A glue tank at up to 7 bar needs a bottom that seats the cartridge and leads its glue out. Take the cartridge's underside as zero. The cartridge is 128 mm across, with a central spout 21.8 mm thick and 10 mm long, and is dropped in from above by hand. The tank is a mild steel tube, bored to 149 mm below zero and 147 mm above it, so that a shoulder faces down at zero; its foot is 46 mm below zero and is open. An elbow with a G1/4 thread 9 mm long screws in from underneath. Air in the tank must not get past the spout into the glue. The tanks are coated outside, and 300 are built yearly.

The bottom goes in from below, up to the tube's shoulder, and is turned from S235 bar so that it can be welded there. Its 148.8 mm disc is 12 mm thick. At 7 bar a plain disc of that size carries about 33 MPa, and the centre hole may double that.

A rim rises 24 mm round the cartridge. It tapers down to a 129 mm bore, which is straight for the last 11 mm. The spout is 10 mm long, so the cartridge is centred before the spout reaches its socket.

The socket is 22 mm wide with a coned mouth. A closed groove of 26.6 mm holds an O-ring 21 x 3, squeezed 20% on the spout, which keeps air out of the glue. The socket is 11 mm deep and would leave 1 mm of disc for the thread, so a 36 mm boss adds 10 mm below.

The model, in CadQuery:

```python
"""Tank floor. Its rim centres the pack before the spout meets its socket; an O-ring in a closed groove seals the spout over the G1/4 outlet, so the tank's air can't pass the pack"""

import cadquery as cq

SLIP = 0.1

G4 = 13.16
TANK_D = 159
TANK_WALL = 6
TANK_FLOOR_T = 12
REGISTER_D = 149
FLOOR_BOSS = (36, 10)
CENTRING = (129, 11, 24)
SPOUT_D = 21.8
SPOUT_L = 10
SPOUT_SEAL_D = 26.6
SPOUT_GROOVE = (-7.5, -3.5)

SOCKET_D, SOCKET_DEPTH, FLOOR_BOTTOM = SPOUT_D + 2 * SLIP, SPOUT_L + 1, -TANK_FLOOR_T - FLOOR_BOSS[1]

r, rim, socket, seal, boss = REGISTER_D / 2 - SLIP, TANK_D / 2 - TANK_WALL - 0.4, SOCKET_D / 2, SPOUT_SEAL_D / 2, FLOOR_BOSS[0] / 2
(bore, straight, top), (low, high) = CENTRING, SPOUT_GROOVE

result = (
    cq.Workplane("XZ")
    .polyline([
        (G4 / 2, FLOOR_BOTTOM), (boss, FLOOR_BOTTOM), (boss, -TANK_FLOOR_T), (r, -TANK_FLOOR_T), (r, 0), (rim, 0), (rim, top), (rim - 1, top), (bore / 2, straight), (bore / 2, 0),
        (socket + 1.5, 0), (socket, high + 1), (socket, high), (seal, high), (seal, low), (socket, low), (socket, -SOCKET_DEPTH), (G4 / 2, -SOCKET_DEPTH),
    ])
    .close()
    .revolve(360, (0, 0, 0), (0, 1, 0))
)
```
